- Turns 130° and back to close two wire-cutting slides against each other, up to 60,000 times a shift, in oil.
- Datum: shaft axis; z forward from the cutter base's rear face, mm.
- Bearings: 15 × 28 × 7 at z 3 to 10; 10 × 22 × 6 at z 42.5 to 48.5.
- Each slide is pushed by a roller on an unsplit needle cage 20 × 24 × 8: lower slide z 23.4 to 31.4, upper slide z 32.5 to 40.5.
- Loose thrust pieces with 23 mm flanges keep cages and rollers in place: a sleeve, bore 15.1, at z 10 to 23.4, and a collar, bore 10.1, at z 40.5 to 42.5. Each bears on a bearing's inner ring.
- Slides open: roller centres 3.06 above (upper) and below (lower) the axis. A clockwise turn, seen from the front, closes each by 7.
- Drive shaft: ends at z −1, slot 6 wide and 7 deep. With the slides open it rises 50° to the right, its middle 0.5 off the axis to the upper left.
- Torque 14.3 N m at stall; up to 3,190 N per roller, opposed.
- 500 a year.

The needles run directly on this shaft, so their tracks must be hard and the core tough. I turn it from 16MnCr5, case-harden it 0.8 mm deep to 60 HRC and grind the seats and tracks.

Two opposed eccentrics, 20 mm across, have a throw of 4 mm. Turning from 50° above level to 80° below gives 4 × (sin 50° + sin 80°) = 7.0 mm. A 23 mm collar between them keeps the rollers apart.

The rear cage can't be split, so it goes on over the 15 mm journal and then shifts 4 mm sideways. The neck behind the eccentric is 8.9 mm long for this. It is 11.8 mm thick, just inside the eccentric's near side. At 3,190 N and 14.3 N m it sees about 110 MPa.

A 5.94 mm tang, 0.5 mm off the axis, enters the drive slot one way round only, so the timing can't be reversed.

Both ends of the neck and the root of the tang have a radius of 0.5 mm, because sharp inside corners can crack in hardening. The 110 MPa counts no notch: with this radius, handbook factors of 2.2 in bending and 1.8 in torsion bring the neck to about 220 MPa, which case-hardened 16MnCr5 bears well. A sharp corner would raise it much further. The radius runs out where the neck is almost flush with the eccentric, so the rear cage still slides on; it has 8.4 mm to shift in and is 8 mm wide. The tang's radius ends 0.5 mm short of the drive shaft.

The part in OpenSCAD (millimetres):

```openscad
// Eccentric shaft. z as in the brief; the front eccentric stands on +x, which rises 50° to the right when the slides are open.

$fn = 96;

SIDES = [1, -1];  // the tang's two flats
SHAFT_D = 10;
THROW = 4;
ECCENTRIC_D = 20;
ECCENTRIC_W = 8;
FRONT_ROLLER = 32.5;  // the eccentrics begin here
REAR_ROLLER = 23.4;
CAGE_PLAY = 0.01;
THRUST_D = 23;
THRUST_T = 1;
NECK_D = 11.8;
NECK_Z = 14.5;
BOX_BEARING_Z = FRONT_ROLLER + ECCENTRIC_W + 2 * THRUST_T;
TANG_W = 6;
TANG_Y = [1, 8];
TANG_PLAY = 0.06;
TANG_OFFSET = 0.5;  // off the axis, the tang enters one way round only
BEARING_6900 = [10, 22, 6];  // ISO 15
BEARING_6902 = [15, 28, 7];
JOURNAL = 0.005;
RELIEF = [1.1, 0.2];
EDGE = 0.5;
ROOT_R = 0.5;  // inside corners of the neck and the tang, which would crack in hardening if sharp

// Half a section, as [radius, z], to revolve about z.
module lathe(points) {
    rotate_extrude() polygon(points);
}

// A rounded inside corner, from the face at level z to a side at distance r, which runs on up (way 1) or down.
function corner(r, z, way) =
    [for (a = [0 : 15 : 90]) [r + ROOT_R * (1 - sin(a)), z + way * ROOT_R * (1 - cos(a))]];

// What lies on the shaft's own axis.
module eccentric_core() {
    start = 0.5 - TANG_Y[1];
    shoulder = FRONT_ROLLER + ECCENTRIC_W;
    end = BOX_BEARING_Z + BEARING_6900[2];
    r = (BEARING_6902[0] + JOURNAL) / 2;
    neck_r = NECK_D / 2;
    shaft_r = (SHAFT_D + JOURNAL) / 2;

    lathe(concat(
        [[0, start], [r - EDGE, start], [r, start + EDGE], [r, NECK_Z]],
        corner(neck_r, NECK_Z, 1),
        [[0, NECK_Z + ROOT_R]]
    ));
    lathe([
        [0, 0], [neck_r - EDGE, 0], [neck_r, EDGE],
        [neck_r, shoulder],
        // the groove at the shoulder
        [shaft_r - RELIEF[1], shoulder],
        [shaft_r - RELIEF[1], shoulder + RELIEF[0]],
        [shaft_r, shoulder + RELIEF[0]],
        [shaft_r, end - EDGE], [shaft_r - EDGE, end], [0, end]
    ]);
    translate([0, 0, REAR_ROLLER + ECCENTRIC_W])  // the collar between the rollers
        cylinder(d = THRUST_D, h = FRONT_ROLLER - REAR_ROLLER - ECCENTRIC_W);
}

difference() {
    union() {
        eccentric_core();
        translate([THROW, 0, FRONT_ROLLER])
            cylinder(d = ECCENTRIC_D - CAGE_PLAY, h = ECCENTRIC_W);
        intersection() {  // the rear eccentric; the neck's radius runs out where the two are almost flush
            translate([-THROW, 0, REAR_ROLLER - ROOT_R])
                cylinder(d = ECCENTRIC_D - CAGE_PLAY, h = ECCENTRIC_W + ROOT_R);
            lathe(concat(
                corner(NECK_D / 2, REAR_ROLLER, -1),
                [[0, REAR_ROLLER - ROOT_R], [0, FRONT_ROLLER], [ECCENTRIC_D, FRONT_ROLLER], [ECCENTRIC_D, REAR_ROLLER]]
            ));
        }
    }
    for (s = SIDES) {
        flat = (TANG_W - TANG_PLAY) / 2 + s * TANG_OFFSET;  // from the axis
        rotate([90, 0, s * 90])
            linear_extrude(height = 16, center = true)
                polygon(concat(corner(flat, 0, -1), [[flat, -TANG_Y[1]], [8, -TANG_Y[1]], [8, 0]]));
    }
}
```
